A hand ring on a wafer stage carries a gear of 72 teeth, module 0.7, 20°, and this part turns the ring's motion into lift: 5 mm for each turn of the ring, and the stage must stay put when the hand lets go. With zero at the underside of the gear's teeth, which are 4.8 mm high, its axis stands 31.5 mm from the gear's; a thrust washer and a flanged bush of Ø8 bore fill the space from 0 to −6 mm, and the stage's nut, 9.5 mm high, travels with its lower end between −16 and −115.5 mm. Nothing may hang below −118 mm, where the machine's guard ends. The stage and its sample weigh 24 N, and someone who forces the ring against the end stop can bring 500 N; 30 are made a year.

At 31.5 mm between axes, module 0.7 gives 90 teeth in all, so the pinion has 18 and turns four times per turn of the ring. A lead of 1.25 mm then lifts 5 mm, which is the standard M8 thread. Its lead angle is 3.2°, so it locks itself.

Pinion and screw are one piece of stainless steel 304, turned and threaded, with the teeth hobbed. The pinion, Ø14 over its teeth, rests on the thrust washer, and the screw hangs from it. In use the load only pulls on the screw, so its lower end needs no bearing.

A plain Ø7.97 journal runs 4.5 mm down into the bush, and a groove of Ø6.4 follows it to −6.5 mm. The thread goes on to −113 mm: at the lowest point the nut's last 2.5 mm run off its end, and 5 mm stay clear of the guard's edge. With friction of 0.1 at thread and thrust washer, forcing the stop puts about 95 N on a tooth, roughly 90 MPa at its root.

The groove gives the thread room to run out. At the top of its travel the nut reaches up to −6.5 mm, just where the thread begins. If the journal came down that far, the nut would bind in the last, shallow turns of the thread, up to 3 mm short of the top. Ø6.4 lies just under the thread's root of Ø6.47, so the turns are cut to full depth up to the groove; the 4.5 mm of journal above it still guide the screw.

The model, in CadQuery:

```python
"""Lift screw. It hangs by its pinion, whose underside is z = 0; its thread locks itself."""

import math
import cadquery as cq

CENTRE_D = 2  # mouth of the hole for the lathe's centre
PILOT = 0.03
SIDES = (-1, 1)  # the two flanks of a tooth
MODULE = 0.7
PINION_TEETH = 18
PRESSURE_ANGLE = 20
BACKLASH = 0.06
TEETH_T = 4.8
LEAD_M = 8
LEAD_L = 113
LEAD_JOURNAL = 6.5  # down to the thread, groove included
RELIEF_D = 6.4  # groove in which the thread runs out, just under its root
RELIEF_L = 2
CHAMFER = 0.7


def turned(*points):
    """Turned piece whose half section runs through the points (diameter, z)."""
    section = cq.Workplane("XZ").polyline([(d / 2, z) for d, z in points]).close()
    return section.revolve(360, (0, 0, 0), (0, 1, 0))


def gear(teeth, thickness):
    """Involute spur teeth; one stands on the x axis."""
    pitch = MODULE * teeth / 2
    base, root, tip = pitch * math.cos(math.radians(PRESSURE_ANGLE)), pitch - 1.25 * MODULE, pitch + MODULE

    def involute(radius):
        angle = math.acos(min(1, base / radius))
        return math.tan(angle) - angle

    def flank(radius, side):
        half = (math.pi * MODULE / 2 - BACKLASH) / (2 * pitch) + involute(pitch) - involute(radius)
        return radius * math.cos(half), side * radius * math.sin(half)

    right, left = [[flank(root + (tip - root) * k / 6, side) for k in range(7)] for side in SIDES]
    tooth = (
        cq.Workplane("XY")
        .moveTo(root - MODULE, 0)
        .lineTo(*right[0])
        .spline(right[1:], includeCurrent=True)
        .threePointArc((tip, 0), left[-1])
        .spline(left[-2::-1], includeCurrent=True)
        .close()
        .extrude(thickness)
        .val()
    )
    ring = cq.Workplane("XY").polarArray(0, 0, 360, teeth).eachpoint(lambda loc: tooth.moved(loc))
    return cq.Workplane("XY").circle(root).extrude(thickness).union(ring)


screw = turned(
    (0, -LEAD_L + CENTRE_D * math.cos(math.radians(30))),
    (CENTRE_D, -LEAD_L),
    (LEAD_M - 2 * CHAMFER, -LEAD_L),
    (LEAD_M, -LEAD_L + CHAMFER),
    (LEAD_M, -LEAD_JOURNAL),
    (RELIEF_D, -LEAD_JOURNAL),
    (RELIEF_D, RELIEF_L - LEAD_JOURNAL),
    (LEAD_M - PILOT, RELIEF_L - LEAD_JOURNAL),
    (LEAD_M - PILOT, 0),
    (0, 0),
)

result = screw.union(gear(PINION_TEETH, TEETH_T))
```
